- **Task:** carry spray liquid past a nozzle's electric motor to the chamber beneath it, and take heat from the motor on the way.
- **Lower neighbour:** a motor can, 34 mm across and 56 mm long. A 5.1 mm hole runs down its wall, 13.5 mm from the centre line.
- **Upper neighbour:** a check valve with a push-in end for 5 mm pipe, 8 mm deep. It must stand 3.5 mm from the centre line, because the housing narrows upward. Its end face is about 84 mm above the can's bottom.
- **Flow:** up to 7.5 litres a minute, at less than 2.5 bar.
- **Liquid:** pesticide and fertiliser, some of it gritty.
- **Needed:** 1,000 a year.

The pipe has to shift 10 mm sideways between can and valve, so it is one bent tube with no joints to leak. Stainless 304 stands the chemicals, but it is too hard and smooth for the valve's teeth to hold safely, and the liquid pushes the two apart with up to 0.25 MPa × 19.6 mm² = 4.9 N, besides any pull of the hose. So a groove is turned round the pipe's upper end for the teeth to drop into, 0.2 mm deep and 1 mm wide; 0.3 mm of wall stays under it. Its middle lies 5.5 mm from the end, toward the socket's mouth, and the pipe above it stays smooth for the valve's seal. The valve's designer is asked to choose one whose teeth sit there; for any other, the groove has to move to its teeth.

The tube is 5 × 0.5 mm, which leaves a 4 mm bore. At full flow the liquid runs at 125 cm³/s / 12.6 mm² = 9.9 m/s. That is fast and costs pressure, but the can's wall has no room for a larger pipe.

The lower leg is straight for 56 mm, so the whole length in the can touches its wall through the glue and carries heat off. Two opposite 30° bends of 15 mm radius, three times the diameter, make the shift without flattening the thin wall. About 10 mm of straight pipe is left at the top for the 8 mm socket.

The model, in CadQuery:

```python
"""Feed pipe. y points up from its lower end, which sits 0.5 mm above the can's bottom; the can's centre line is at x = -13.5."""

import math
import cadquery as cq


def sin(angle):
    return math.sin(math.radians(angle))


def cos(angle):
    return math.cos(math.radians(angle))


FEED_D = 5
FEED_WALL = 0.5
FEED_RUNS = (60.5, 20, 14)
FEED_BEND = 30
FEED_BEND_R = 15
GROOVE_AT = 5.5  # from the pipe's upper end to the groove's middle, where the valve's teeth sit
GROOVE_W = 1
GROOVE_DEPTH = 0.2
FEED_JOG = (-FEED_RUNS[1] * sin(FEED_BEND), FEED_RUNS[0] + FEED_RUNS[1] * cos(FEED_BEND))
FEED_TOP = FEED_JOG[1] + FEED_RUNS[2]

# each bend starts and ends this far from its corner
trim = FEED_BEND_R * math.tan(math.radians(FEED_BEND / 2))
dx, dy = trim * sin(FEED_BEND), trim * cos(FEED_BEND)

path = (
    cq.Workplane("XY")
    .moveTo(0, 0)
    .lineTo(0, FEED_RUNS[0] - trim)
    .tangentArcPoint((-dx, FEED_RUNS[0] + dy), relative=False)
    .lineTo(FEED_JOG[0] + dx, FEED_JOG[1] - dy)
    .tangentArcPoint((FEED_JOG[0], FEED_JOG[1] + trim), relative=False)
    .lineTo(FEED_JOG[0], FEED_TOP)
    .wire()
)

tube = cq.Workplane("XZ").circle(FEED_D / 2).circle(FEED_D / 2 - FEED_WALL).sweep(path)

# groove for the valve's teeth
groove = (
    cq.Workplane("XZ", origin=(FEED_JOG[0], FEED_TOP - GROOVE_AT, 0))
    .circle(FEED_D / 2 + 1)
    .circle(FEED_D / 2 - GROOVE_DEPTH)
    .extrude(GROOVE_W / 2, both=True)
)

result = tube.cut(groove)
```
